Design the button with which a child switches a toy robot on and off. It shows in a shield-shaped window of the chest, 17.4 mm wide along its level top edge and 11.3 mm high, narrowing to a rounded point below; the wall there is curved and 1.7 mm thick. Behind it a tactile switch stands on a circuit board. Its plunger is 3.5 mm across, centred 4.5 mm below the middle of the window's top edge, with its top about 5.8 mm behind the chest's outer face. It needs 1.6 N and moves 0.25 mm. The button must never hold the switch down at rest, and must not come out when a child picks at it. It is put in from behind, before the board.

Nothing here needs a spring or a hinge: the switch returns the button, so one piece of red ABS, injection moulded, will do.

Its face follows the curve of the chest and stands 0.8 mm proud, so a finger finds it. A flange about 1 mm thick reaches about 1 mm past the window all round. It lies behind the wall, which keeps the button from being pulled out.

A stem, 3.5 mm across at its tip, stands over the plunger and ends 0.3 mm short of it. That gap keeps the switch free at rest, and the whole stroke is 0.3 + 0.25 = 0.55 mm. The sides lean 0.6° and leave between 0.1 and 0.2 mm to the window, enough to slide without tilting far. The mould parts under the flange.

The button is hollow behind. A solid one would be 0.8 + 1.7 + 1.1 = 3.6 mm from face to back, and thicker still at the stem. ABS as thick as that cools slowly and sinks, which would show in the face. The hollow is 2 mm deep, and leaves a face of 3.6 - 2 = 1.6 mm and sides of 1.5 mm.

For the same reason the stem is a cross of two ribs. They are 0.8 mm thick at the tip and, with their draft, about 0.9 mm at the face. That is under 0.6 of the face's thickness, the usual limit for ribs behind a face that shows; ribs of 1 mm would come to 1.1 mm there, 0.7 of it.

The model, in CadQuery:

```python
"""Power button, in its place in the robot: x from the middle, z up from the floor, w forward (-y) from the seam between the torso's halves.

The chest's window is the outline BUTTON grown by 0.2, so its top edge lies at z = 160.
"""

import math
import cadquery as cq

WALL = 1.7
DRAFT, PIN_DRAFT, SHELL_DRAFT = 0.8, 0.6, 1.5  # degrees

# Rows (v, half width, depth, fullness of flank, of crown)
TORSO_FRONT = (
    (100, 3, 3, .6, .6),
    (100, 10, 11, .6, .6),
    (104, 20, 23, .6, .6),
    (114, 26, 28, .6, .6),
    (128, 31, 28, .6, .6),
    (136, 30, 28, .6, .6),
    (142, 24, 30, .65, .6),
    (150, 27, 35, .6, .55),
    (161, 33, 40, .6, .5),
    (174, 42, 43, .6, .45),
    (187, 43, 41, .7, .45),
    (201, 43, 36, .7, .5),
    (211, 37, 27, .6, .55),
    (220, 28, 16, .6, .6),
    (222, 17, 8, .6, .6),
    (222, 6, 3, .6, .6))
BUTTON, BUTTON_Z, BUTTON_PROUD = [(8.9, 159.8, 0.8), (5.6, 152, 8), (0, 148, 4)], 155.5, 0.8
MAIN_BOARD_W = 25.5
SWITCH_H = 5
BUTTON_PLAY = 0.3
BUTTON_FACE, BUTTON_SIDE, STEM, STEM_RIB = 1.6, 1.5, 3.5, 0.8  # the walls round the hollow; the stem's width and its ribs' thickness, both at the tip


def blend(rows, t):
    """The point at t (0 to 1) of the smooth curve that the rows guide: a clamped cubic B-spline."""
    spans = len(rows) - 3
    knots = [0] * 3 + list(range(spans + 1)) + [spans] * 3
    s = t * spans
    k = min(max(int(s), 0), spans - 1)
    near = list(rows[k:k + 4])
    for level in (1, 2, 3):
        for i in range(3, level - 1, -1):
            share = (s - knots[k + i]) / (knots[k + i + 4 - level] - knots[k + i])
            near[i] = [a + share * (b - a) for a, b in zip(near[i - 1], near[i])]
    return near[3]


def arch(row, s):
    """The point at s (0 to 2) of a row's section, from one rim over the crown to the other."""
    along, half, depth, flank, crown = row
    t = 1 - abs(1 - s)
    b1, b2, b3 = 3 * t * (1 - t) ** 2, 3 * t * t * (1 - t), t ** 3
    across = math.copysign(1 - b3 - b2 * (1 - crown), s - 1)
    return cq.Vector(across * half, along, depth * (b1 * flank + b2 + b3))


def rounded(points, w, grow=0.0):
    """A closed wire at w through the clockwise, convex corners (u, v, radius), moved outward by grow."""
    spots = [cq.Vector(*p[:2]) for p in points]
    wire = cq.Workplane("XZ").workplane(offset=w)
    for i, point in enumerate(points):
        come = (spots[i] - spots[i - 1]).normalized()
        go = (spots[(i + 1) % len(spots)] - spots[i]).normalized()
        turn = come.getAngle(go)
        out = (come + go).normalized().cross(cq.Vector(0, 0, -1))
        tip = spots[i] + out * (grow / math.cos(turn / 2))
        radius = max(point[2] + grow, 0.1)
        back = radius * math.tan(turn / 2)
        start, end = tip - come * back, tip + go * back
        middle = tip - out * (radius / math.cos(turn / 2) - radius)
        wire = wire.lineTo(start.x, start.y) if i else wire.moveTo(start.x, start.y)
        wire = wire.threePointArc((middle.x, middle.y), (end.x, end.y))
    return wire.close().val()


def both_sides(points):
    """A whole outline from its +u half."""
    return list(points) + [(-p[0], *p[1:]) for p in reversed(points) if p[0]]


def skin(rows, grow=0.0):
    """A sculpted half body, grown outward by grow."""
    count, step, lean = 4 * (len(rows) - 3), 1e-3, math.tan(math.radians(SHELL_DRAFT))

    def spot(t, s):
        row = blend(rows, t)
        along = arch(blend(rows, min(t + step, 1)), s) - arch(blend(rows, max(t - step, 0)), s)
        normal = (arch(row, min(s + step, 2)) - arch(row, max(s - step, 0))).cross(along).normalized()
        if t in (0, 1):
            normal = cq.Vector(0, 2 * t - 1, 0)
        if s in (0, 2):
            normal = cq.Vector(normal.x, normal.y, 0).normalized()
        point = arch(row, s)
        point = point + normal * (grow - point.z * lean)
        return cq.Vector(point.x, -point.z, point.y)

    dome = cq.Face.makeSplineApprox(
        [[spot(i / count, j / 12) for j in range(25)] for i in range(count + 1)], tol=0.01, minDeg=3, maxDeg=3)
    rims = sorted(dome.Edges(), key=lambda e: abs(e.positionAt(0.5).y))
    chords = [cq.Edge.makeLine(e.positionAt(0), e.positionAt(1)) for e in rims[2:]]
    caps = [cq.Face.makeFromWires(cq.Wire.assembleEdges([e, chord])) for e, chord in zip(rims[2:], chords)]
    base = cq.Face.makeFromWires(cq.Wire.assembleEdges(rims[:2] + chords))
    return cq.Workplane(obj=cq.Solid.makeSolid(cq.Shell.makeShell([dome, *caps, base])))


def prism(outline, start, end, grow=0.0, draft=DRAFT):
    """An outline drawn from w = start to w = end, narrowing as it goes."""
    less = abs(end - start) * math.tan(math.radians(draft))
    return cq.Workplane(obj=cq.Solid.makeLoft([rounded(outline, start, grow), rounded(outline, end, grow - less)], True))


rows, outline = TORSO_FRONT, both_sides(BUTTON)
button = skin(rows, BUTTON_PROUD).intersect(prism(outline, 27, 42, grow=0.12, draft=PIN_DRAFT))
flange = skin(rows, -WALL - 0.03).intersect(prism(outline, 27, 42, grow=1.3))
button = button.union(flange).cut(skin(rows, -WALL - 1.1))
hollow = skin(rows, BUTTON_PROUD - BUTTON_FACE).intersect(
    prism(outline, 27, 42, grow=0.12 - BUTTON_SIDE, draft=PIN_DRAFT))
button = button.cut(hollow)

# the stem, a cross that ends within the face
tip = MAIN_BOARD_W + SWITCH_H + BUTTON_PLAY
more = 2 * (40 - tip) * math.tan(math.radians(PIN_DRAFT))
ribs = [
    cq.Workplane("XZ", origin=(0, -tip, BUTTON_Z))
    .rect(u, v)
    .workplane(offset=40 - tip)
    .rect(u + more, v + more)
    .loft(ruled=True)
    for u, v in ((STEM, STEM_RIB), (STEM_RIB, STEM))
]
stem = ribs[0].union(ribs[1]).intersect(skin(rows))

result = button.union(stem)
```
